We need the beam that ties a toy robot's two long inner rails together under the chassis. Three identical ones go into each robot, 180,000 a year.

Take x = 0 at the robot's middle. The rails lie on top of the beam with their centres at x = ±40 mm, and a vertical 4.8 mm pin goes through each. Depending on the station, further vertical pins at x = ±24 or at -8 and -24 hold a second beam on top. Children will also want to pin things to its front and back.

Use the kit's hole: 4.9 mm, counterbored 6.2 by 0.8 mm at both ends, 8 mm grid, 7.8 mm between faces. The joint face is 14 mm above the floor; keep 5 mm of ground clearance.

The robot's weight on its tracks bends it by 40 N mm at most. It is used indoors, by hand, and gets dropped. Our moulds take up to three slides.

Pins at x = ±40 on an 8 mm grid give eleven holes and a length of 87.8 mm. I turn every second hole through 90°. The vertical ones then fall at ±40, ±24 and ±8, where the neighbours need them, and the other five face front and back for the child.

The section is 7.8 mm square, which leaves 6 mm below it. Bending is no problem: 40 N mm on about 20 mm³ at a hole is 2 MPa. So I can take material out. Pockets 1.3 mm deep beside each hole leave a tube with a 1 mm wall, which avoids sink marks at the holes. The walls are not even, though: between neighbouring bores 8 - 4.9 = 3.1 mm stays solid, and the faces may sink a little there. That harms no joint, since a sunk face only falls back from its neighbour.

ABS, injection moulded, takes drops and holds the bores' size. Because the holes cross, two slides form the sides, and on the outside only the beam's ends need draft. The bores widen slightly from the middle to let their core pins out.

The part in CadQuery (millimetres):

```python
"""Cross beam. x = 0 is its first hole, at x = -40 in the brief; z points up from the middle of its height."""

import math
import cadquery as cq

PITCH = 8
BEAM = 7.8  # along a hole
HOLE = 4.9
RECESS, RECESS_DEPTH = 6.2, 0.8
DRAFT, CORE_DRAFT = 1, 0.6
PLAY = 0.1


def slope(angle):
    return math.tan(math.radians(angle))


def pin_hole():
    """The room of the kit's pin hole along z, with a recess at each end for a pin's collar or barb."""
    floor, top = BEAM / 2 - RECESS_DEPTH, BEAM / 2 + PLAY
    half = [(HOLE / 2 + floor * slope(CORE_DRAFT), floor), (RECESS / 2 - (top - floor) * slope(DRAFT), floor), (RECESS / 2, top), (0, top)]
    points = [(HOLE / 2, 0), *half, *[(r, -z) for r, z in reversed(half)]]
    return cq.Workplane("XZ").polyline(points).close().revolve(360, (0, 0), (0, 1))


def square_bar(holes):
    """The blank of a square beam: only its ends have draft, since slides form its sides."""
    x0, x1, lean = -BEAM / 2, (holes - 1) * PITCH + BEAM / 2, BEAM / 2 * slope(DRAFT)
    side = [(x0, 0), (x0 + lean, -BEAM / 2), (x1 - lean, -BEAM / 2), (x1, 0), (x1 - lean, BEAM / 2), (x0 + lean, BEAM / 2)]
    return cq.Workplane("XZ").polyline(side).close().extrude(BEAM / 2, both=True)


holes = 11

# pockets in the two sides along the hole, around its wall
cell = (
    cq.Workplane("ZX", origin=(0, -BEAM / 2, 0))
    .pushPoints([(-1.475, 0), (1.475, 0)])
    .rect(1.85, 5.6)
    .extrude(BEAM / 2 - 2.6, taper=DRAFT)
    .mirror("XZ", union=True)
    .cut(cq.Workplane("XY").circle(HOLE / 2 + 1).extrude(BEAM, both=True))
)
room = pin_hole()

beam = square_bar(holes)
for k in range(holes):
    for tool in (room, cell):
        beam = beam.cut(tool.rotate((0, 0, 0), (1, 0, 0), 90 * (k % 2)).translate((k * PITCH, 0, 0)))

result = beam
```
